Function: take the torque from a small strain wave gear in a robot finger and pass it to a toothed belt.

Distances run from the inner face of the bearing between the two:
- Belt side: 3GT belt of 3 mm pitch, 4.5 mm wide, on 14 teeth. The pulley at its other end has a flange on the side away from the bearing.
- An identical pulley faces this one. The plane midway between them lies 5.85 mm from the bearing's face, and they turn independently.
- A spindle of 2.97 mm diameter and 12 mm length, centred on that plane, lines up both pulleys.
- Bearing: flanged ball bearing 5 x 8 x 2 mm; only its inner ring may be touched.
- Gear side: hexagon socket, 4 mm across flats, starting 2.1 mm behind the bearing's face and 2.4 mm deep.
- Peak torque 0.60 N m, belt pull 90 N.

Yearly need: 500.

Pulley, journal and drive are one piece, because there is no room to join them. It is turned from 303 stainless, then gets its teeth and hexagon on the mill. The steel is for the hexagon: 0.60 N m through 3.97 mm across flats gives about 50 MPa of shear, with small flats that must not wear loose.

The hexagon measures 4.58 mm across corners, less than the 4.98 mm journal, so the bearing slides on over it. It is 2.4 mm long and ends just inside the socket's far end. A 5.7 mm collar touches the inner ring alone and holds the rim 0.3 mm off the bearing.

The toothed part is 5.4 mm wide, with one flange on the bearing's side, and stops 0.15 mm short of the middle plane. One bearing so close to the belt would let the pulley tilt, so a 3 mm bore, 6 mm deep, takes the shared spindle.

The part in OpenSCAD (millimetres):

```openscad
// Output pulley. Z = 0 is the flange's face toward the bearing, and Z points to the free end;
// the bearing's inner face, the brief's datum, lies at Z = -0.3.

$fn = 96;
eps = 0.01;

LEAD_IN = 0.3;
COLLAR_D = 5.7;  // bears on a bearing's inner ring
HEX = 4;
HEX_L = 2.4;
FIT = 0.03;  // play of a keyed or piloted fit
BOND = 0.02;  // play of a reamed or turned fit that takes retaining compound
BEARING_BORE = 5;
BEARING_W = 2;
JOURNAL_D = BEARING_BORE - BOND;
SLOW_BELT = [3, 4.5, 14, 14, 0.38, 0.95];
SLOW_TIP_R = 0.3;  // radius on the tips of the teeth
RIM_T = 0.35;  // a pulley's flange
RIM_H = 0.55;
BELT_PLAY = 0.1;
PULLEY_GAP = 0.15;
FRAME_GAP = 5.85;  // from the middle plane to the bearing's inner face
SPINDLE = [3, 12];  // reaches into both output pulleys, so that neither hangs on one bearing

function tip_radius(belt, teeth) = belt[0] * teeth / (2 * PI) - belt[4];

// Diameter of a pulley's round grooves, and the radius of the circle that they lie on.
function groove(belt, teeth) = [0.6 * belt[0], tip_radius(belt, teeth) - 0.08 * belt[0]];

function pulley_width(belt) = belt[1] + 2 * (RIM_T + BELT_PLAY);

SLOW_W = pulley_width(SLOW_BELT);
SLOW_SEAT = FRAME_GAP - PULLEY_GAP;  // from a slow pulley's free end to its bearing

seat = SLOW_W - SLOW_SEAT;

module disc(d, z0, z1) {
    translate([0, 0, z0]) cylinder(d = d, h = z1 - z0);
}

module pad(z0, z1) {
    translate([0, 0, z0]) linear_extrude(height = z1 - z0) children();
}

module hexagon(across) {
    circle(r = across / 2 / cos(30), $fn = 6);
}

// A timing pulley's rim, standing on its one flange.
module toothed(belt, teeth) {
    r = tip_radius(belt, teeth);
    g = groove(belt, teeth);
    disc(2 * (r + RIM_H), 0, RIM_T);
    pad(RIM_T - eps, pulley_width(belt))
        offset(r = SLOW_TIP_R) offset(delta = -SLOW_TIP_R)
            difference() {
                circle(r = r);
                for (i = [0 : teeth - 1])
                    rotate(i * 360 / teeth) translate([g[1], 0]) circle(d = g[0]);
            }
}

// A hexagonal drive with a chamfer round its lower end.
module hex_end(across, z0, z1) {
    hull() {
        pad(z0, z1) hexagon(across - 2 * LEAD_IN);
        pad(z0 + LEAD_IN, z1) hexagon(across);
    }
}

difference() {
    union() {
        toothed(SLOW_BELT, SLOW_BELT[2]);
        disc(COLLAR_D, seat, eps);
        disc(JOURNAL_D, seat - BEARING_W, eps);
        hex_end(HEX - FIT, seat - BEARING_W - HEX_L, eps);
    }
    disc(SPINDLE[0], SLOW_W - SPINDLE[1] / 2, SLOW_W + eps);
}
```
